- 1,000 a year.
- Holds an ultrasonic welding gun upright on the moving head, and lets it lift out upward when one screw is eased.
- Datum: the bracket's front wall, on the centre line, at the level of the clamp's underside.
- Bracket wall: 110 mm wide, flat from 16.5 mm below the datum to 30.5 mm above. At a height of 17.5 mm it has 9 mm holes for M8 at ±42 mm and 4.1 mm holes for 4 mm dowels at ±25 mm.
- Gun: steel barrel 39.97 mm, axis 53 mm in front of the wall, grippable from 6 to 35 mm in height. The gun's housing rests at 35 mm.
- Load: 490 N upward along the barrel, repeated 30 times a minute.
- Indoors, dry.

The clamp has to hold 490 N by friction alone. With a coefficient of 0.15 that takes 490 / (2 × 0.15) = 1.6 kN of squeeze, well within one M8 screw.

The 40 mm bore is slit 1.2 mm wide out to the front, and the screw crosses the slit 27 mm in front of the gun's axis. Its head sits in a counterbore, so nothing sticks out at the side. The nose is 60 mm wide, which leaves 10 mm of wall beside the bore.

At the back, ears 15 mm thick spread to 110 mm for the two M8 bolts. The upward load pulls on each bolt with about 490 × 53 / 13 / 2 = 1 kN. The fillet between nose and ear is 4.5 mm, which leaves 1 mm to the bolt head. Two dowels fix the position.

Aluminium keeps the moving head light, and the clamp is milled from 6061 plate. The slit is cut last, so the bore is machined in a closed ring.

CAD program (OpenSCAD, mm):

```openscad
// Gun clamp.

$fn = 96;

CLEAR_8 = 9;
EDGE = 0.3; // broken edges and lead-ins
LEAD = 0.5;
HORN_X = 155;
TUBE = 60;
TUBE_X = 42;
WIDE = 110;
CLAMP_X = TUBE_X + TUBE;
CLAMP_T = 35;
CLAMP_L = 89;
CLAMP_W = 60;
EAR_T = 15;
EAR_R = 4.5;
EAR_YS = [-42, 42];
SLIT = 1.2;
PINCH_X = 80;
PINCH_SINK_D = 14;
PINCH_SINK = 10; // the screw's head lies on the +y side
DOWEL_D = 4;
DOWEL_DEEP = 10;
CLAMP_DOWEL_YS = [-25, 25];
BARREL_D = 40;
eps = 0.01;

module clamp_plan(radius = EAR_R) {
    offset(r = -radius) offset(delta = radius) {
        translate([0, -WIDE / 2]) square([EAR_T, WIDE]);
        translate([0, -CLAMP_W / 2]) square([CLAMP_L, CLAMP_W]);
    }
}

// Hole down from z = 0 with a 90 degree countersink at its mouth
module countersunk_hole(radius, sink_radius, depth) {
    rotate_extrude()
        polygon([
            [0, -depth],
            [radius, -depth],
            [radius, radius - sink_radius],
            [sink_radius + eps, eps],
            [0, eps]
        ]);
}

// Hole down from z = 0 with a flat-bottomed recess for the screw's head
module counterbored_hole(radius, bore_radius, bore_depth, depth) {
    translate([0, 0, -depth]) cylinder(r = radius, h = depth);
    translate([0, 0, -bore_depth]) cylinder(r = bore_radius, h = bore_depth + eps);
}

module clamp() {
    difference() {
        linear_extrude(CLAMP_T) clamp_plan();

        translate([HORN_X - CLAMP_X, 0, CLAMP_T]) {
            countersunk_hole(BARREL_D / 2, BARREL_D / 2 + EDGE, CLAMP_T + eps);
            translate([0, -SLIT / 2, -CLAMP_T - eps])
                cube([CLAMP_L, SLIT, CLAMP_T + 2 * eps]);
        }

        for (y = EAR_YS)
            translate([-eps, y, CLAMP_T / 2]) rotate([0, 90, 0])
                cylinder(d = CLEAR_8, h = EAR_T + 2 * eps);

        translate([PINCH_X, CLAMP_W / 2, CLAMP_T / 2]) rotate([-90, 0, 0])
            counterbored_hole(CLEAR_8 / 2, PINCH_SINK_D / 2, PINCH_SINK, CLAMP_W / 2);
        translate([PINCH_X, -CLAMP_W / 2, CLAMP_T / 2]) rotate([90, 0, 0])
            countersunk_hole(8 / 2, 8 / 2 + LEAD, CLAMP_W / 2);

        for (y = CLAMP_DOWEL_YS)
            translate([0, y, CLAMP_T / 2]) rotate([0, -90, 0])
                countersunk_hole(DOWEL_D / 2, DOWEL_D / 2 + EDGE, DOWEL_DEEP);
    }
}

clamp();
```
